Under a spraying drone hangs a rod, 19 mm outside and 16 mm inside, with a spray head at its lower end. This part joins the two and closes the head's top. The head's shell is a cylinder, 40 mm outside and 36 mm inside, on the rod's axis. Taking its top edge as the datum, two M3 screws come in radially from opposite sides 3.5 mm below. The rod's end stands 7 mm above the datum, and a slot in the rod, where a hose comes out, begins 30 mm above it. A 4 mm motor lead runs down the middle. The hose slants outward from the slot, and its near side passes the shell's top edge 28.5 mm from the axis. The head's motor is 35 mm wide and sealed to IP67, and its top lies 8 mm below the datum; it turns at up to 15,000 rpm with 0.28 N m. The shell has a drain just above its floor. Spray and wash water run down over the joint. 800 are needed a year.

Everything here is round and on one axis, so I turn it from 6061-T6 bar in two chuckings and anodise it. At 800 a year that needs no tool.

The rod is bonded into a socket 18 mm deep and 19.1 mm wide, which leaves a thin glue line. That gives about 1,070 mm² of bond, ample for 0.28 N m. The socket's mouth ends 5 mm below the rod's slot, so the hose stays free. Under the socket a 16 mm bore carries on the rod's own and lets the lead through.

A spigot of 35.9 mm enters the shell by 7 mm, which leaves 1 mm above the motor, and is cross-tapped for the two M3 screws. Above it a 42 mm rim overhangs the shell by 1 mm all round and leads most of the water past the joint. It is no seal: a drop is wider than 1 mm, so some water clings and creeps in, and some enters by the rod's slot. The sealed motor bears that, and the shell's drain lets it out. From the rim the outside slopes up to 24 mm, which sheds liquid and clears the hose.

CAD program (FreeCAD, mm):

```python
"""Nozzle cap."""

import FreeCAD as App
import Part
from FreeCAD import Vector

SIDES = (1, -1)
GLUE = 0.1
SOCKET_D = 24
ROD_D, ROD_WALL = 19, 1.5
CAP_H = 25
CAP_GRIP = 18
CAP_SPIGOT = 7
SHELL_D = 40
SHELL_BORE = 36


def drill(shape, bores):
    """Cuts holes (at, along, d, depth) into the part; threads are plain, at their major diameter."""
    return shape.cut([Part.makeCylinder(d / 2, depth, Vector(*at), Vector(*along)) for at, along, d, depth in bores])


def turned(profile):
    """The half section (radius, z) of a round piece."""
    points = [Vector(r, 0, z) for r, z in profile]
    return Part.Face(Part.makePolygon(points + points[:1]))


ROD_SEAT = (ROD_D + GLUE) / 2
CAP_RIM = SHELL_D / 2 + 1
CAP_OUTSIDE = [(SOCKET_D / 2 - 0.5, CAP_H), (SOCKET_D / 2, CAP_H - 0.5), (SOCKET_D / 2, CAP_H - 8), (CAP_RIM, 3), (CAP_RIM, 0),
               (SHELL_BORE / 2 - 0.05, 0), (SHELL_BORE / 2 - 0.05, 0.5 - CAP_SPIGOT), (SHELL_BORE / 2 - 0.55, -CAP_SPIGOT)]
CAP_BORE = ROD_D - 2 * ROD_WALL
CAP_THREADS = [((0, s * SHELL_BORE / 2, -CAP_SPIGOT / 2), (0, -s, 0), 3, (SHELL_BORE - CAP_BORE) / 2 + 1) for s in SIDES]

section = turned([*CAP_OUTSIDE, (CAP_BORE / 2, -CAP_SPIGOT), (CAP_BORE / 2, CAP_H - CAP_GRIP), (ROD_SEAT, CAP_H - CAP_GRIP), (ROD_SEAT, CAP_H)])
cap = section.revolve(Vector(0, 0, 0), Vector(0, 0, 1), 360)
cap = drill(cap, CAP_THREADS)

result = cap
Part.show(result)
```
